- Upper half of a clamp that holds a drone's arm tube between two flat plates.
- Tube: carbon fibre, 20 mm outside, 1 mm wall; it must not be crushed or notched.
- From the tube's axis: the plate above lies at 13 mm; the lower clamp half, also 13 mm tall overall, mates below.
- Two M3 bolts run through plates and clamp, 13 mm either side of the axis, tightened to 0.9 N m (about 1.5 kN each).
- Clamps stand as close as 22 mm apart along the tube.
- The tube pushes up on a clamp with up to 370 N. On touchdown a clamp also passes 1.6 kN of compression between the plates.
- The tube must not lean when the bolts are tightened unevenly.
- 480 a year.

A clamp with a gap on one side tilts the tube as it closes. This one is half of a symmetrical pair, with a solid pillar round each bolt. The mating face is cut back by 0.05 mm, so two halves start 0.1 mm apart. They grip the tube first, then meet flat on both sides at about 0.85 N m, and any further bolt force goes through the pillars and not into the tube.

The block is 33 mm wide and 7 mm long, which leaves 15 mm free between neighbouring clamps. Over the tube it is 3 mm thick. Drawing it shut bends that crown to an estimated 220 MPa, still to be tested. That is too near the yield of 6061, so it is milled from 7075. Even if the two pillars carried all of the bolts' force and the touchdown's, 4.6 kN on their 75 mm² would be only 61 MPa.

The bore's edges are chamfered by 0.3 mm to keep them from cutting the carbon.

The part in FreeCAD (millimetres):

```python
"""Clamp cap. Half a clamp. Each bolt passes through a solid pillar, so that the halves close straight on the tube and then on each other."""

import math

import FreeCAD as App
import Part
from FreeCAD import Vector

M3_CLEAR = 3.2
HUB_GAP = 26  # between the plates
TUBE_D = 20
CLAMP_W, CLAMP_T, CLAMP_CORNER, CLAMP_EDGE = 33, 7, 1, 0.3
CLAMP_NIP = 0.1  # the gap between the halves before they are drawn shut
BOLT_SPAN = 26


def clamp_outline():
    """Seen along the tube, whose axis is the origin. The cap is drawn upside down: its mating face is up, and the side against the plate lies at y = -13."""
    x = CLAMP_W / 2
    top, bottom = -CLAMP_NIP / 2, -HUB_GAP / 2
    r = CLAMP_CORNER
    k = r * (1 - math.sqrt(0.5))  # from the sharp corner to the middle of its arc, in x and y
    bore_x = math.sqrt((TUBE_D / 2) ** 2 - top**2)

    edges = [
        Part.LineSegment(Vector(-x, top, 0), Vector(-x, bottom + r, 0)),
        Part.Arc(Vector(-x, bottom + r, 0), Vector(-x + k, bottom + k, 0), Vector(-x + r, bottom, 0)),
        Part.LineSegment(Vector(-x + r, bottom, 0), Vector(x - r, bottom, 0)),
        Part.Arc(Vector(x - r, bottom, 0), Vector(x - k, bottom + k, 0), Vector(x, bottom + r, 0)),
        Part.LineSegment(Vector(x, bottom + r, 0), Vector(x, top, 0)),
        Part.LineSegment(Vector(x, top, 0), Vector(bore_x, top, 0)),
        Part.Arc(Vector(bore_x, top, 0), Vector(0, -TUBE_D / 2, 0), Vector(-bore_x, top, 0)),
        Part.LineSegment(Vector(-bore_x, top, 0), Vector(-x, top, 0)),
    ]
    return Part.Face(Part.Wire([e.toShape() for e in edges]))


cap = clamp_outline().translated(Vector(0, 0, -CLAMP_T / 2)).extrude(Vector(0, 0, CLAMP_T))

# 45 degree countersinks at both ends of the bore
small, large = TUBE_D / 2 - CLAMP_EDGE, TUBE_D / 2 + CLAMP_EDGE
depth = large - small
cap = cap.cut(Part.makeCone(small, large, depth, Vector(0, 0, CLAMP_T / 2 - depth)))
cap = cap.cut(Part.makeCone(large, small, depth, Vector(0, 0, -CLAMP_T / 2)))

# bolt holes
for x in (-BOLT_SPAN / 2, BOLT_SPAN / 2):
    cap = cap.cut(Part.makeCylinder(M3_CLEAR / 2, HUB_GAP, Vector(x, -HUB_GAP / 2 - 1, 0), Vector(0, 1, 0)))

result = cap
Part.show(result)
```
